A robot joint's electronics sit behind a round screwed cap, in a shop full of grinding dust and water splashes. The gap under the cap must be sealed to IP54.

- Housing face: 116 mm outside, 108 mm bore. Four lugs, 8 mm wide, reach inward to a 98.5 mm circle.
- Cap: its underside is flat from 93.6 to 114 mm. Outside that, a rim stops on the housing and leaves a gap of 0.7 mm.
- Four M2.5 screws pass through on a 106.5 mm circle, one in each lug.
- The screws are small, so the closing force must be low.
- The cap comes off for service and the seal is used again.
- 600 a year.

The gap is fixed at 0.7 mm by the cap's rim, so the gasket only has to be thicker than that and soft. Closed-cell EPDM foam of 1 mm is squeezed by 30%. It needs little force from the M2.5 screws, springs back after service and doesn't soak up water. Solid rubber of that thickness would need far more force to close.

The outside is 113.6 mm, 0.2 mm a side clear of the rim, so no foam gets trapped under the stop. That leaves a 2.8 mm wide seal on the housing's face.

The bore is 96 mm, smaller than the lugs' circle. The foam thus covers each lug and seals round its screw, through a 2.9 mm hole.

A flat ring with four holes is cut from sheet in one stroke.

The model, in CadQuery:

```python
"""Large cap gasket."""

import cadquery as cq

CLEAR = {2: 2.4, 2.5: 2.9, 3: 3.4, 4: 4.5, 5: 5.5, 6: 6.6, 8: 9}
CAP_LAND_W = 1
GASKET_T = 1

d = 116
ring_bore = 98
cap_pcd = 106.5
cap_n = 4
cap_m = 2.5

gasket = (
    cq.Workplane("XY")
    .circle((d - 2 * CAP_LAND_W - 0.4) / 2)
    .circle((ring_bore - 2) / 2)
    .extrude(GASKET_T)
)
cap_screws = (
    cq.Workplane("XY")
    .polarArray(cap_pcd / 2, 180 / cap_n, 360, cap_n)
    .circle(CLEAR[cap_m] / 2)
    .extrude(GASKET_T)
)

result = gasket.cut(cap_screws)
```
